On a floor lamp, a vertical rod slides through this part and is clamped in it. Depths are measured down from the face on which the clamp nut seats.

- Rod: 11.1 mm, and it must touch no metal.
- Clamp nut: M20 x 1, shank 10 mm long, of which the 2 mm next to the rim are relieved and carry no thread, rim 27 mm across.
- Below the shank, in order: a spring 18 mm across and 3.4 mm high; a loose ring 18.8 mm across and 5.5 mm high; a slit nylon bush between depths 16.8 and 29.5 mm. The bush's lower end tapers to 12.6 mm at 30 degrees to the axis, and wedges in this part under 140 N.
- Guide bush: nylon, 13.9 mm across and 10 mm long, with a snap bead 14.8 mm across and 2.8 mm wide at mid-length. It goes in from below, at least 60 mm from the other bush, centre to centre. The rod's end stop pushes it upward.
- Arm: 17.46 mm square tube, centred 45 mm deep, its end face 8 mm from the rod's axis. The joint is permanent and carries 62 N.
- Visible, dark bronze; 10,000 a year.

Everything inside is round and on one axis, so this is a turned part in free-cutting brass C360, bored from both ends and then milled for the arm.

It is 95 mm long, which puts the bushes 67 mm apart. From the top, a 19 mm bore holds ring and spring, with 12 mm of M20 x 1 thread: the nut's 10 mm and 2 mm to spare. The 23.8 mm outside leaves 1.9 mm of wall at the thread. The bore then narrows from 15 to 12 mm in a 30 degree cone, the bush's seat. At 12 mm it clears the rod by 0.4 mm a side.

At the bottom, a 14 mm seat with a 15 mm groove takes the guide bush, and its shoulder takes the end stop's push. A rim 5 mm high is 27 mm across, to match the nut's.

The arm sits in a notch 17.7 mm high, with 0.12 mm for solder above and below. Its floor is 8 mm from the axis, which leaves 2 mm of wall to the bore.

The model, in CadQuery:

```python
"""Sleeve, upright, with z = 0 on the arm's centre line, 45 mm below the face on which the clamp nut seats.

SLEEVE_L counts in the nut's 5 mm rim; the part itself is 95 mm long.
"""

import cadquery as cq
from math import radians, tan

EDGE = 0.4
SLEEVE_D, SLEEVE_L, RIM_D, RIM_H = 23.8, 100, 27, 5
RIM_Z = SLEEVE_L / 2 - RIM_H
SLEEVE_BORE, NOTCH_Y, NOTCH_H = 12, 8, 17.7  # the notch is the arm's seat
CLAMP_D, CLAMP_PITCH, CLAMP_DEPTH = 20, 1, 12  # M20 x 1, eight turns engaged
CLAMP_SHANK = 10
CLAMP_MOUTH = 15
SPRING_H = 3.4
THRUST_H = 5.5
THRUST_Z = RIM_Z - CLAMP_SHANK - SPRING_H - THRUST_H
CONE = 30  # half angle of the clamp's cones, steep enough to let go
BUSH_END = 12.6
BUSH_L = 12.7
GUIDE_SEAT = 14
GUIDE_L = 10
GROOVE_D = 15
GROOVE_W = 3


def cone_length(large, small, angle=CONE):
    return (large - small) / 2 / tan(radians(angle))


BUSH_Z = THRUST_Z + cone_length(CLAMP_MOUTH, BUSH_END) - BUSH_L / 2
CONE_LOW = BUSH_Z - BUSH_L / 2 - cone_length(BUSH_END, SLEEVE_BORE)
CONE_HIGH = CONE_LOW + cone_length(CLAMP_MOUTH, SLEEVE_BORE)

rim = (
    cq.Workplane("XY", origin=(0, 0, -SLEEVE_L / 2))
    .circle(RIM_D / 2)
    .extrude(RIM_H)
    .edges("%CIRCLE")
    .chamfer(EDGE)
)
sleeve = (
    cq.Workplane("XY", origin=(0, 0, -SLEEVE_L / 2))
    .circle(SLEEVE_D / 2)
    .extrude(SLEEVE_L / 2 + RIM_Z)
    .faces(">Z")
    .edges()
    .chamfer(EDGE)
    .union(rim)
)

# Bore: seat of the guide bush with its groove, clearance, cone and thread
core = (CLAMP_D - CLAMP_PITCH) / 2
bore = (
    cq.Workplane("XZ")
    .polyline([
        (0, -SLEEVE_L / 2),
        (GUIDE_SEAT / 2, -SLEEVE_L / 2),
        (GUIDE_SEAT / 2, GUIDE_L - SLEEVE_L / 2),
        (SLEEVE_BORE / 2, GUIDE_L - SLEEVE_L / 2),
        (SLEEVE_BORE / 2, CONE_LOW),
        (CLAMP_MOUTH / 2, CONE_HIGH),
        (core, CONE_HIGH),
        (core, RIM_Z),
        (0, RIM_Z),
    ])
    .close()
    .revolve(360, (0, 0, 0), (0, 1, 0))
)
groove = (
    cq.Workplane("XY", origin=(0, 0, (GUIDE_L - SLEEVE_L - GROOVE_W) / 2))
    .circle(GROOVE_D / 2)
    .extrude(GROOVE_W)
)
thread = (
    cq.Workplane("XY", origin=(0, 0, RIM_Z - CLAMP_DEPTH))
    .circle(CLAMP_D / 2)
    .extrude(CLAMP_DEPTH)
)

# Notch for the arm
notch = cq.Workplane("XY", origin=(0, NOTCH_Y, 0)).box(
    SLEEVE_D, SLEEVE_D, NOTCH_H, centered=(True, False, True)
)

result = sleeve.cut(bore).cut(groove).cut(thread).cut(notch)
```
